Rigid ABS holders stand on the cloth of an exercise glove and are glued to it. When a bellows pushes on one, the holder tips and tries to peel off with up to 25 N. This piece goes through the cloth from the inside and stops that.

From the foot of the holder: the socket is 2.85 mm in diameter and 3.6 mm deep, with a 3.4 mm countersunk mouth. The cloth is 2 mm foam with a 3 mm hole, and is squeezed to 1 mm at the pin. On the other side is the patient's finger, so nothing may be felt as a point or an edge. It is never taken out again. At 20 per glove we need 400,000 a year.

I mould it in ABS, so that solvent can weld it to the ABS holder without a thread or a barb in so small a socket.

The stem is 2.8 mm in diameter and 4.4 mm long: 1 mm for the squeezed cloth and 3.4 mm in the socket, which leaves 0.2 mm at the bottom. Between the socket's countersink and the stem's chamfer the weld covers about 25 mm2, so 25 N puts 1 MPa on it, and the stem itself sees 4 MPa.

The finger side decides the head. It is 9 mm wide and only 1 mm thick, so it spreads the pull over some 56 mm2 of foam and sinks in almost level with the lining. Its rim is rounded by 0.4 mm. A 0.3 mm fillet strengthens the root of the stem, and a 0.3 mm chamfer leads it into the socket. The mould opens along the axis and parts round the head's rim, so no seam crosses the side that the finger touches. The stem is short and shrinks away from its polished cavity, so it needs no draft and stays full size over the whole weld.

CAD program (build123d, mm):

```python
"""Holder stud. Pushed through the cloth into the holder's socket by a press with a stop, and solvent-welded: 25 mm2, or 75 N, for the 25 N of a holder that tips.
Its wide, smooth head sinks into the foam, level with the lining.
The origin is under the head and z points to the finger, so the holder's foot lies at z = -1"""

from build123d import *

STUD_D = 2.8
STUD_DEPTH = 3.4
STUD_GRIP = 1
STUD_HEAD, STUD_HEAD_T = 9, 1

with BuildPart() as stud:
    Cylinder(STUD_HEAD / 2, STUD_HEAD_T, align=(Align.CENTER, Align.CENTER, Align.MIN))
    fillet(stud.edges().filter_by(GeomType.CIRCLE), 0.4)
    Cylinder(STUD_D / 2, STUD_GRIP + STUD_DEPTH, align=(Align.CENTER, Align.CENTER, Align.MAX))
    chamfer(stud.edges().sort_by(Axis.Z)[0], 0.3)
    fillet(stud.faces().filter_by(Plane.XY).sort_by(Axis.Z)[1].inner_wires()[0].edges(), 0.3)

result = stud.part
```
